A 4 mm bundle of up to seven thin wires comes out of a rotating tube in the middle of a round circuit board and bends over to a plug. The joint turns by up to 180° each way, and the twist must be taken up along the tube, not at the plug. Design the piece that holds the bundle on the axis.

The board's top is zero. The tube and the hub round it, 17 mm across, end at 8.4 mm; a magnet ring of 29 mm turns below, up to 2.9 mm. M3 screws hold the board on a 40 mm circle, and those at 0° and 120° may be used. Plugs 14 mm high stand at 60°, 180° and 300°, from 20 mm outward and up to 19 mm wide. It stays dry inside a housing. 360 a year.

The load is only the twist of a few wires, but the shape has legs, a bridge and a narrow slot. At 360 a year I sinter it in PA12, without a mould.

Two legs, 7 mm across, stand on the two screws and take 3.4 mm holes. Their inner sides are 16.5 mm from the axis, 2 mm outside the turning magnet ring. The bridge lies from 10 to 14 mm, so it clears the end of the tube by 1.6 mm.

In its middle is a 4 mm hole, the size of the bundle. A slot 3 mm wide opens it toward 240°, away from both legs. The wires are laid in sideways after they are plugged.

The hole alone does not hold them. A hole of the bundle's own size does not squeeze it, so the twist would run on to the plug, and single wires, about 1.3 mm thick, would slip out through the 3 mm slot. The bundle is therefore bent over onto the arm at 120°, away from the slot, and tied down to it with a 2.5 mm cable tie, 12 mm from the axis. There the tie passes 2 mm outside the hub and well above the magnet ring; its head goes on top. Two notches in the arm's sides, 3 mm wide and 1 mm deep, keep it there, as it could otherwise slide in over the turning hub, where only 1.6 mm is free. The hole's upper edge has a 1 mm chamfer, because the wires bend over it.

CAD program (FreeCAD, mm):

```python
"""Harness clamp. Stands on two of the board's screws and guides the harness over the tube; a cable tie round the arm at 120 degrees holds it, so that it twists along the tube and not at its plug."""

import FreeCAD as App
import Part
from FreeCAD import Vector


class HARNESS:
    """The bundle, and the bridge and legs that hold it."""
    d = 4
    clamp_z = (10, 14)
    leg = 7


class TIE:
    """Notches for a 2.5 mm cable tie."""
    at = 12  # from the axis
    angle = 120
    w = 3
    depth = 1


class BOARD:
    """The circle of the board's screws."""
    screws = 40


CLEAR = {2.5: 2.9, 3: 3.4, 4: 4.5, 5: 5.5, 6: 6.6, 8: 9, 10: 11}


def turn(angle):
    return App.Placement(Vector(0, 0, 0), App.Rotation(Vector(0, 0, 1), angle))


def circle_of(d, count, z, start=0):
    """Places on a bolt circle."""
    return [turn(start + k * 360 / count) * App.Placement(Vector(d / 2, 0, z), App.Rotation()) for k in range(count)]


def drill(shape, places, d, depth, above=0):
    for p in places:
        hole = Part.makeCylinder(d / 2, depth + above, Vector(0, 0, -depth))
        shape = shape.cut(hole.transformed(p.toMatrix()))
    return shape


(z0, z1), feet = HARNESS.clamp_z, circle_of(BOARD.screws, 3, HARNESS.clamp_z[1])[:2]
h = z1 - z0

part = Part.makeCylinder(HARNESS.leg / 2 + 2, h, Vector(0, 0, z0))
solids = []
for foot in feet:
    arm = Part.makeBox(BOARD.screws / 2, HARNESS.leg, h, Vector(-BOARD.screws / 2, -HARNESS.leg / 2, -h))
    leg = Part.makeCylinder(HARNESS.leg / 2, z1, Vector(0, 0, -z1))
    solids += [arm.transformed(foot.toMatrix()), leg.transformed(foot.toMatrix())]
part = part.multiFuse(solids).removeSplitter()

part = part.cut(Part.makeCylinder(HARNESS.d / 2, h, Vector(0, 0, z0)))
slit = Part.makeBox(HARNESS.leg, 0.75 * HARNESS.d, h, Vector(0, -0.75 * HARNESS.d / 2, z0))
part = part.cut(slit.transformed(turn(240).toMatrix()))
for s in (1, -1):
    notch = Part.makeBox(TIE.w, 2 * TIE.depth, h, Vector(TIE.at - TIE.w / 2, s * HARNESS.leg / 2 - TIE.depth, z0))
    part = part.cut(notch.transformed(turn(TIE.angle).toMatrix()))

# a 1 mm chamfer, over which the harness bends to its tie
part = part.cut(Part.makeCone(HARNESS.d / 2 - 1, HARNESS.d / 2 + 1, 2, Vector(0, 0, z1 - 2)))
part = drill(part, feet, CLEAR[3], z1)

result = part.removeSplitter()
Part.show(result)
```
